Closing the front and top of a robot's motor guard, this part is joined to a 2 mm steel strip that forms the bottom, sides and shoulders. From the shoulder axes' datum (y back, z up, mm) the strip is 440 wide inside, with 18 mm inner corners, shoulders at z 172 and, round a 4 mm bend, raised sides at x ±161 up to z 212, which end at y −158; its front edge lies at y −413, and below it follows a 73 mm radius about y −340, z −25. The top rests on a shelf at z 210 with M4 threads at x ±128, y −330 and −230, the motors end at y −400, and cables with their rubber lips, within x ±62 and y −326 to −234, must stay in place when the guard slides forward; 100 a year.

The guard carries only itself and knocks, so 2 mm DC01 sheet is enough, the same as the strip it is welded to. Top, front and lower curve are one laser-cut blank with bends, which leaves no seam across the front.

The front's outside lies at y −415, which leaves 13 mm to the motors. Its edges follow the inside of the strip, so round the front the sheets meet corner to corner and the weld fills the notch between them. The top lies flush between the raised sides; its edges butt against them and are welded along that seam. The lower edge is a 75 mm outside radius that runs into the strip's bottom; the upper bend is tight, 2 mm inside.

The top has a window 144 mm wide that starts at y −335 and is open to the rear. The guard can therefore slide forward past the cables with their plugs on. Four 4.5 mm holes take the screws into the shelf.

CAD program (build123d, mm):

```python
"""Cover front. Front, chin and top in one sheet."""

import math
from build123d import *

CLEARANCE = {3: 3.4, 4: 4.5, 6: 6.6, 8: 9, 10: 11}
COVER_T = 2
COVER_X, COVER_Z = 222, (-100, 174)
COVER_Y = (-415, -41)  # its depth takes the servos
COVER_R, CHIN_R = 20, 75
HOOD_X, HOOD_Y, HOOD_Z = 163, -158, 212  # the raised top
WINDOW_X, WINDOW_Y, WINDOW_R = 72, -335, 10  # cable window in the top
TOP_SCREWS = [(x, y) for y in (-330, -230) for x in (-128, 128)]
CHIN = (COVER_Y[0] + CHIN_R, COVER_Z[0] + CHIN_R)  # centre of the cover's lower front curve, in y and z
CORNER_X = COVER_X - COVER_R
UP = (0, 0, 1)
DOWN = (0, 0, -1)
FRONT = (0, -1, 0)


def spots(out, level, points):
    """Points on the face that looks toward out; each gives the two other coordinates."""
    k = [abs(v) for v in out].index(1)
    return [(*p[:k], level, *p[k:]) for p in points]


def facing(out, level, points=((0, 0),)):
    return [Location(Plane(p, z_dir=out)) for p in spots(out, level, points)]


def turned(profile, axis=Axis.Z):
    """A body of revolution: (radius, z) about Z, or (x, radius) about X."""
    with BuildPart() as body:
        with BuildSketch(Plane.XZ):
            with BuildLine():
                Polyline(*profile, close=True)
            make_face()
        revolve(axis=axis)
    return body.part


def cut_at(places, cutter):
    with Locations(*places):
        add(cutter, mode=Mode.SUBTRACT)


def plain_hole(d, depth):
    return turned([(0, 0), (d / 2, 0), (d / 2, -depth), (0, -depth)])


def block(xs, ys, zs):
    return Solid.make_box(abs(xs[1] - xs[0]), abs(ys[1] - ys[0]), abs(zs[1] - zs[0]), Plane((min(xs), min(ys), min(zs))))


def rounded(corners):
    """A polygon of corners (x, y) or (x, y, radius)."""
    with BuildSketch() as outline:
        with BuildLine():
            Polyline(*[c[:2] for c in corners], close=True)
        make_face()
        for c in corners:
            if len(c) == 3:
                fillet(outline.vertices().sort_by_distance((*c[:2], 0))[0], c[2])
    face = outline.face()
    return face if face.normal_at().Z > 0 else -face


def mirrored(half):
    """The corners of a symmetric outline from those of its right half."""
    return half + [(-c[0], *c[1:]) for c in reversed(half)]


def chin_seam(steps=8):
    """The weld seam where the band's lower corner meets the front's curve: (angle round the corner, angle round the curve)."""
    ratio = math.sqrt((COVER_R - COVER_T) / (CHIN_R - COVER_T))
    turns = [math.pi / 2 * k / steps for k in range(steps + 1)]
    return [(a, 2 * math.asin(ratio * math.sin(a / 2))) for a in turns]


def band_side(inset):
    """The right half of the band's section, on its outside (0) or inside."""
    return [(COVER_X - inset, COVER_Z[0] + inset, COVER_R - inset), (COVER_X - inset, COVER_Z[1] - inset, COVER_R - inset),
            (HOOD_X - inset, COVER_Z[1] - inset, COVER_T + inset), (HOOD_X - inset, HOOD_Z)]


inner, wide, top = CHIN_R - COVER_T, COVER_X + 2, HOOD_X - COVER_T
with BuildPart() as front:
    outside = rounded([(HOOD_Y, HOOD_Z), (COVER_Y[0], HOOD_Z, 2 * COVER_T), (COVER_Y[0], COVER_Z[0], CHIN_R), (HOOD_Y, COVER_Z[0])])
    y0, z0, z1 = COVER_Y[0] + COVER_T, COVER_Z[0] + COVER_T, HOOD_Z - COVER_T
    inside = rounded([(HOOD_Y, z1), (y0, z1, COVER_T), (y0, z0, inner), (HOOD_Y, z0)])
    extrude(Plane.YZ * (outside - inside), wide, both=True)
    add(block((-wide, wide), (CHIN[0], 0), (COVER_Z[0] - 5, 0)), mode=Mode.SUBTRACT)
    # its edges follow the inside of the band
    seam, radii, r = chin_seam(), (inner - COVER_T, CHIN_R + COVER_T), COVER_R - COVER_T
    slices = [Wire.make_polygon([(x, CHIN[0] - k * math.sin(b), CHIN[1] - k * math.cos(b))
                                 for k, x in ((radii[0], wide + 2), (radii[1], wide + 2), (radii[1], CORNER_X + r * math.sin(a)), (radii[0], CORNER_X + r * math.sin(a)))])
              for a, b in seam]
    corner = Solid.make_loft(slices)
    add([corner, corner.mirror(Plane.YZ)], mode=Mode.SUBTRACT)
    limit = rounded(mirrored([(COVER_X - COVER_T, COVER_Z[0] - 5), *band_side(COVER_T)[1:3], (top, HOOD_Z + 5)]))
    extrude(Plane.XZ * limit, -COVER_Y[0] + 5, dir=FRONT, mode=Mode.INTERSECT)
    window = rounded(mirrored([(WINDOW_X, WINDOW_Y, WINDOW_R), (WINDOW_X, 0)]))
    extrude(Plane.XY.offset(HOOD_Z) * window, COVER_T, dir=DOWN, mode=Mode.SUBTRACT)
    cut_at(facing(UP, HOOD_Z, TOP_SCREWS), plain_hole(CLEARANCE[4], COVER_T))

result = front.part
```
